The middle member of a two-stage telescopic fork has a track part along each side; 40 are needed a year. Datum: the member's centre and the part's inner face.
- It bolts to a 15 mm plate, 640 mm long, with M6 threads at ±130 and ±270 mm.
- Two rows of cam followers, 26 mm across and 12 mm wide, run in it from outside, 22 mm above and below the centre. Their ends reach to 19 mm from the inner face, and the bars that carry them start at 32 mm.
- Followers sit at ±50, ±165 and ±280 mm in each row. At a stroke of 345 mm three must still be held, and others re-enter at each return.
- 22 mm plastic pads in the same rows guide it sideways.
- Three gear pins, 12 mm, press in at 0 and ±50.3 mm.
- Follower load: up to 1.4 kN.

Two grooves in one solid bar keep both rows parallel, so I mill grooves and holes in one set-up. The blank is bright C45 flat bar, 30 mm thick, milled to 86 mm high and sawn to 630 mm; at full stroke that still holds three followers of a row.

The grooves are 26.2 mm wide for 26 mm rollers, and 12 mm deep. Their floor clears the roller ends by 1 mm and is the track for the pads. Each mouth flares by 1.5 mm a side over 6 mm, so returning followers find their way in.

The tracks stay unhardened. 1.4 kN on about 10 mm of roller presses with roughly 630 MPa, which cold-drawn C45 bears without denting. The 17.8 mm web between the grooves holds the counterbored M6 screws and the pin holes. Both bars get the pin holes, so one part serves both sides.

CAD program (CadQuery, mm):

```python
"""Middle bar. The followers of base and top run in its two grooves; y = 0 is its inner face."""

import math
import cadquery as cq

PIN_SEAT = {8: 7.97, 12: 11.97}  # reamed holes that grip an ISO 8734 pin
FOLLOWER = (26, 12)
MIDDLE_PLATE = (150, 15)
MIDDLE_BAR = (30, 86)
GROOVE_OFF = 22
MIDDLE_SCREW_XS, MIDDLE_BAR_L, GROOVE_LEAD = (-270, -130, 130, 270), 630, (6, 1.5)  # the grooves flare at their mouths
ROLLER_BAR_Y = 107
FINE_M = 2
FINE_PITCH = math.pi * FINE_M
IDLER_XS = (-8 * FINE_PITCH, 8 * FINE_PITCH)
IDLER_PIN = (12, 10)
CLEAR = {3: 3.4, 4: 4.5, 5: 5.5, 6: 6.6, 8: 9, 10: 11, 12: 13.5, 16: 17.5}

GROOVE_W = FOLLOWER[0] + 0.2
GROOVE_FLOOR = ROLLER_BAR_Y - 1 - FOLLOWER[1] - 1 - MIDDLE_PLATE[0] / 2  # above the middle bar's inner face

(t, high), half, (lead, flare) = MIDDLE_BAR, MIDDLE_BAR_L / 2, GROOVE_LEAD
flank = [(-half, GROOVE_W / 2 + flare), (lead - half, GROOVE_W / 2), (half - lead, GROOVE_W / 2), (half, GROOVE_W / 2 + flare)]
outer_face = cq.Plane(origin=(0, t, 0), xDir=(1, 0, 0), normal=(0, 1, 0))

groove = (
    cq.Workplane(outer_face)
    .polyline([(x, -z) for x, z in flank] + flank[::-1])
    .close()
    .extrude(-(t - GROOVE_FLOOR))
)

result = (
    cq.Workplane("XY")
    .box(MIDDLE_BAR_L, t, high, centered=(True, False, True))
    .cut(groove.translate((0, 0, -GROOVE_OFF)))
    .cut(groove.translate((0, 0, GROOVE_OFF)))
    .copyWorkplane(cq.Workplane(outer_face))
    .pushPoints([(x, 0) for x in MIDDLE_SCREW_XS])
    .cboreHole(CLEAR[6], 11, 7)
    .copyWorkplane(cq.Workplane(outer_face))
    .pushPoints([(x, 0) for x in (0, *IDLER_XS)])
    .hole(PIN_SEAT[IDLER_PIN[0]])
)
```
